The cup encloses an upright 250 W motor outdoors, holds its stator and carries the rotor's top bearing. Heights are from the flange it stands on, angles about the motor's axis. The flange has a 118 mm bore and four M5 threads on 87 × 101 mm, with a 115 × 1.5 mm O-ring. The steel stator stack is 112 mm across, lies from 15.5 to 73.5 mm, and has a notch 6 mm wide and 3 mm deep at 180°; it must not turn or drop, even hot. Coil ends reach 85.5 mm, between radii of 33 and 47 mm. The bearing, 37 mm across, lies from 79 to 91 mm under a 1 mm shim with 0.1 mm of float, and pushes up with as much as 1,710 N. The lead leaves through an M12 gland at 90°, 10 mm up, and an M4 earth screw goes at 160°, 69 mm out. Yearly need: 4,000.

Stator and bearing must be concentric to keep the air gap even, and the coils' heat must get out. A die-cast A380 cup does both, with spigot, stator seat and bearing seat turned in one chucking.

The stator is shrunk into a 111.91 mm bore against a step at 73.5 mm. At room temperature the 0.09 mm of interference strains the wall by at most 0.09 / 112, or 57 MPa. Aluminium outgrows steel by about 0.0011 mm a degree here, so the grip is gone some 80 °C above room temperature. Two M5 screws then hold the stack: one stands in its notch as a key, and a cone-pointed one wedges it up to the step. The lowest 8 mm of stack sits in a wider mouth, 112.2 mm, so that the notch finds its key before the bore grips.

The bearing's floor at 92.1 mm is 4.9 mm thick, and 2.9 mm under the top's recesses. There 1,710 N shears it at 5 MPa.

The model, in build123d:

```python
"""Motor cup, z = 0 on the flange. Names that end in _Z, and the heights in LOCKS, count from the product's feet, 128 mm below it."""

import math
from functools import cache
from build123d import *

B6301 = (12, 37, 12, 20)
SHIM = (26, 36.9, 1)  # DIN 988 26 x 37
RING_GROOVE_W, RING_GROOVE_DEPTH, RING_AT = 2.15, 1.2, -2.2
CLEAR = {4: 4.5, 5: 5.5}
LEAD_IN = 0.5
SHRINK_FIT = 0.09  # of the stator in its heated cup
STOCK = 0.4
DRAFT, CORE_DRAFT = 0.7, 2
CAST_R, CORNER_R = 1, 0.6  # inside corners that stay, and those that are machined out
FLANGE_Z = 128
LUG_PITCH, LUG_D, LUG_BLEND = (87, 101), 12, 16
SPIGOT_D = 118
SPIGOT_L = 5
SPIGOT_PLAY = 0.1
MOTOR_SCREW = (5, 16)
EARTH_SCREW = (4, 8)
WORM_FLOAT = 0.1
SHEET = 0.5
STATOR_D, STATOR_SHEETS, STATOR_Z = 112, 116, 143.5
ROTOR_SHEETS, ROTOR_Z = STATOR_SHEETS, STATOR_Z  # the two stacks are equally long and level, so that the rotor's teeth don't saturate
ROTOR_L = ROTOR_SHEETS * SHEET
END_RING_T = 3.5
END_RING_GAP = 2  # from the top ring up to the top bearing and its boss in the cup
TOP_BEARING_Z = ROTOR_Z + ROTOR_L + END_RING_T + END_RING_GAP
TOP_Z = TOP_BEARING_Z + B6301[2]
STATOR_L = STATOR_SHEETS * SHEET
NOTCH_ANGLE = 180
LOCK_SCREW = (5, 8)
CONE_DROP = 1.5
LOCKS = ((NOTCH_ANGLE, STATOR_Z + 3.5), (NOTCH_ANGLE + 15, STATOR_Z - CONE_DROP))  # angle and height
LOOSE_SHEETS, MOUTH_PLAY = 16, 0.2  # the cup's bore is wider up to here, so that the notch finds its key before the seat grips
CUP_D, CUP_STEP_H, CUP_HEAD_D = 123, 80, 119
CUP_H, CUP_CHAMFER, CUP_TOP_D = 97, 6.5, 105
CUP_RIM_D, CUP_RIM_T, EAR_T, EAR_BLEND = 127, 3, 5.5, 8
CUP_CEILING, CUP_BOSS_D, STATOR_LEDGE = 91.5, 45, 1.5
SEAT_RELIEF = 0.6  # in the floor of the top bearing's seat, over the shaft's end
RECESSES, RECESS_R, RECESS_DEPTH, SPOKE_W = 6, (13, 44), 2, 6
GLAND_ANGLE, GLAND_H, GLAND_SEAT_R, GLAND_BOSS_D = 90, 10, 65.5, 19  # at the open end, where the leads can be reached
GLAND_D = 12
GLAND_THREAD = 8
EARTH_EAR_ANGLE, EARTH_EAR_R, EARTH_EAR_D = 160, 69, 10
UP = (Align.CENTER, Align.CENTER, Align.MIN)
DOWN = (Align.CENTER, Align.CENTER, Align.MAX)


def corners(pitch, x=0, y=0):
    """The four points of a rectangular hole pattern."""
    return [(x + i * pitch[0] / 2, y + j * pitch[1] / 2) for i, j in ((1, 1), (-1, 1), (-1, -1), (1, -1))]


def polar(radius, angle):
    return radius * math.cos(math.radians(angle)), radius * math.sin(math.radians(angle))


def turned(outline):
    """The solid of revolution about z of an outline of (radius, z); a third number rounds that corner."""
    with BuildPart(mode=Mode.PRIVATE) as body:
        with BuildSketch(Plane.XZ) as section:
            Polygon(*[point[:2] for point in outline], align=None)
            for r, z, radius in (point for point in outline if len(point) > 2):
                fillet(section.vertices().sort_by_distance((r, z, 0))[0], radius)
        revolve(axis=Axis.Z)
    return body.part


def eared(d, pitch, ear_d, blend):
    """A round flange with four ears that blend into it."""
    r, ear, reach = d / 2, ear_d / 2, math.hypot(*pitch) / 2
    spread = math.degrees(math.acos((reach**2 + (r + blend) ** 2 - (ear + blend) ** 2) / (2 * reach * (r + blend))))
    ways = [math.degrees(math.atan2(y, x)) for x, y in corners(pitch)]
    with BuildSketch(mode=Mode.PRIVATE) as outline:
        with BuildLine():
            for way, following in zip(ways, ways[1:] + ways[:1]):
                middle = Vector(polar(reach, way))
                a, b = (middle + (Vector(polar(r + blend, way + side * spread)) - middle).normalized() * ear for side in (-1, 1))
                RadiusArc(polar(r, way - spread), a, blend)
                ThreePointArc(a, polar(reach + ear, way), b)
                RadiusArc(b, polar(r, way + spread), blend)
                RadiusArc(polar(r, way + spread), polar(r, following - spread), -r)
        make_face()
    return outline.sketch


def taper(length, angle=DRAFT):
    return length * math.tan(math.radians(angle))


def spigot_cut(d, length, reach):
    """What the lathe takes from the underside of the cup to leave its spigot, with the O-ring's groove."""
    r, root, z0, z1 = d / 2, d / 2 - RING_GROOVE_DEPTH, RING_AT - RING_GROOVE_W / 2, RING_AT + RING_GROOVE_W / 2
    return turned([(r - 5, -length), (r - 5, -length - 1), (reach, -length - 1), (reach, 0), (r, 0),
                   (r, z1), (root, z1), (root, z0), (r, z0), (r, LEAD_IN - length), (r - LEAD_IN, -length)])


def cup_outside_outline():
    """From the rim's underside over the top, as (radius, height)."""
    shoulder = CUP_H - CUP_CHAMFER
    return [(CUP_D / 2, -STOCK), (CUP_D / 2 - taper(CUP_STEP_H, 0.5), CUP_STEP_H - 1), (CUP_HEAD_D / 2, CUP_STEP_H),
            (CUP_HEAD_D / 2 - taper(shoulder - CUP_STEP_H, 1.5), shoulder), (CUP_TOP_D / 2, CUP_H), (0, CUP_H)]


CUP_BORE = STATOR_D - SHRINK_FIT
CUP_LEDGE_H = STATOR_Z + STATOR_L - FLANGE_Z
CUP_BOSS_H = TOP_BEARING_Z - FLANGE_Z
CUP_SEAT_H = TOP_Z + SHIM[2] + WORM_FLOAT - FLANGE_Z
CUP_RELIEF_H = CUP_SEAT_H + SEAT_RELIEF
GLAND_SEAT = Plane((*polar(GLAND_SEAT_R, GLAND_ANGLE), GLAND_H), (*polar(1, GLAND_ANGLE + 90), 0), (*polar(1, GLAND_ANGLE), 0))


@cache
def cup_core():
    bore, seat, ledge = CUP_BORE / 2 - 0.25, B6301[1] / 2 - 0.3, CUP_BORE / 2 - STATOR_LEDGE
    low = -SPIGOT_L - STOCK
    return turned([(0, low), (bore, low), (bore - taper(CUP_LEDGE_H - low, 0.55), CUP_LEDGE_H - STOCK), (ledge, CUP_LEDGE_H - STOCK),
                   (ledge - 0.6, CUP_CEILING, 6), (CUP_BOSS_D / 2 + 0.6, CUP_CEILING, 2),
                   (CUP_BOSS_D / 2, CUP_BOSS_H), (seat, CUP_BOSS_H), (seat - 0.4, CUP_SEAT_H - STOCK, CORNER_R), (SHIM[0] / 2 + 0.5, CUP_SEAT_H - STOCK),
                   (SHIM[0] / 2 - 0.5, CUP_RELIEF_H), (0, CUP_RELIEF_H)])


@cache
def cup_outside():
    spigot, low = SPIGOT_D / 2 + STOCK, -SPIGOT_L - STOCK
    with BuildPart() as cup:
        add(turned([(0, low), (spigot - 0.1, low), (spigot, -STOCK, CORNER_R), *cup_outside_outline()]))
        with BuildSketch(Plane.XY.offset(-STOCK)):
            add(eared(CUP_RIM_D, LUG_PITCH, LUG_D, LUG_BLEND))
        extrude(amount=CUP_RIM_T + STOCK, taper=1.5)
        with BuildSketch(Plane.XY.offset(-STOCK)):
            add(eared(CUP_D - 2, LUG_PITCH, LUG_D - 0.5, EAR_BLEND))
            with PolarLocations(EARTH_EAR_R - EARTH_EAR_D / 2, 1, EARTH_EAR_ANGLE):
                SlotCenterToCenter(EARTH_EAR_D, EARTH_EAR_D)
        extrude(amount=EAR_T + STOCK, taper=1.5)
        # the cable gland's boss stands on the rim
        with BuildSketch(GLAND_SEAT.offset(2)):
            with BuildLine():
                (x, y), foot = polar(GLAND_BOSS_D / 2, CORE_DRAFT), GLAND_H + STOCK
                ThreePointArc((x, y), (0, GLAND_BOSS_D / 2), (-x, y))
                Polyline((-x, y), (-x - taper(foot, CORE_DRAFT), -foot), (x + taper(foot, CORE_DRAFT), -foot), (x, y))
            make_face()
        boss = extrude(amount=CUP_BORE / 2 - GLAND_SEAT_R, mode=Mode.PRIVATE)
        add(boss & turned([(0, -STOCK), (GLAND_SEAT_R + 1.5, -STOCK), (GLAND_SEAT_R + 1, 2 * GLAND_H), (0, 2 * GLAND_H)]))
        with BuildSketch(Plane.XY.offset(CUP_H)) as recesses:
            Circle(RECESS_R[1])
            Circle(RECESS_R[0], mode=Mode.SUBTRACT)
            with PolarLocations(RECESS_R[1] / 2, RECESSES):
                Rectangle(RECESS_R[1] + 2, SPOKE_W, mode=Mode.SUBTRACT)
            fillet(recesses.vertices(), 2)
        extrude(amount=-RECESS_DEPTH, taper=15, mode=Mode.SUBTRACT)
        fillet(cup.edges().filter_by_position(Axis.Z, CUP_H - RECESS_DEPTH - 0.01, CUP_H - RECESS_DEPTH + 0.01), CAST_R)
    return cup.part


def cup_bore_outline():
    """The stator's seat, as turned: wider at the mouth, so that the stack finds it."""
    mouth, grip = (STATOR_D + MOUTH_PLAY) / 2, STATOR_Z + LOOSE_SHEETS * SHEET - FLANGE_Z
    return [(mouth + LEAD_IN, -SPIGOT_L), (mouth, -SPIGOT_L + 2 * LEAD_IN), (mouth, grip - 1), (CUP_BORE / 2, grip), (CUP_BORE / 2, CUP_LEDGE_H),
            (CUP_BORE / 2 - 2 * STATOR_LEDGE, CUP_LEDGE_H)]


def cup_seat_outline():
    """The top bearing's seat, whose floor takes the bearing's upward thrust."""
    return [(B6301[1] / 2 + LEAD_IN, CUP_BOSS_H), (B6301[1] / 2, CUP_BOSS_H + LEAD_IN), (B6301[1] / 2, CUP_SEAT_H), (SHIM[0] / 2 - 0.5, CUP_SEAT_H)]


def radial(radius, angle, z):
    """A plane that faces away from the motor's axis."""
    return Plane((*polar(radius, angle), z), z_dir=(*polar(1, angle), 0))


with BuildPart() as cup:
    add(cup_outside())
    add(cup_core(), mode=Mode.SUBTRACT)
    add(spigot_cut(SPIGOT_D - SPIGOT_PLAY, SPIGOT_L, CUP_D), mode=Mode.SUBTRACT)
    for outline in (cup_bore_outline(), cup_seat_outline()):
        add(turned([*outline, (outline[-1][0], outline[0][1])]), mode=Mode.SUBTRACT)
    with Locations(*corners(LUG_PITCH)):
        Cylinder(CLEAR[MOTOR_SCREW[0]] / 2, EAR_T, align=UP, mode=Mode.SUBTRACT)
    # the cable gland's seat and thread, and the threads of the stator's two screws and the earth screw
    with Locations(GLAND_SEAT):
        Box(2 * GLAND_BOSS_D, 2 * GLAND_BOSS_D, 5, align=UP, mode=Mode.SUBTRACT)
        Cylinder(GLAND_D / 2, GLAND_THREAD + 4, align=DOWN, mode=Mode.SUBTRACT)
    with Locations(*[radial(CUP_D / 2, angle, z - FLANGE_Z) for angle, z in LOCKS]):
        Cylinder(LOCK_SCREW[0] / 2, LOCK_SCREW[1], align=DOWN, mode=Mode.SUBTRACT)
    with Locations(polar(EARTH_EAR_R, EARTH_EAR_ANGLE)):
        Cylinder(EARTH_SCREW[0] / 2, EAR_T, align=UP, mode=Mode.SUBTRACT)

result = cup.part
```
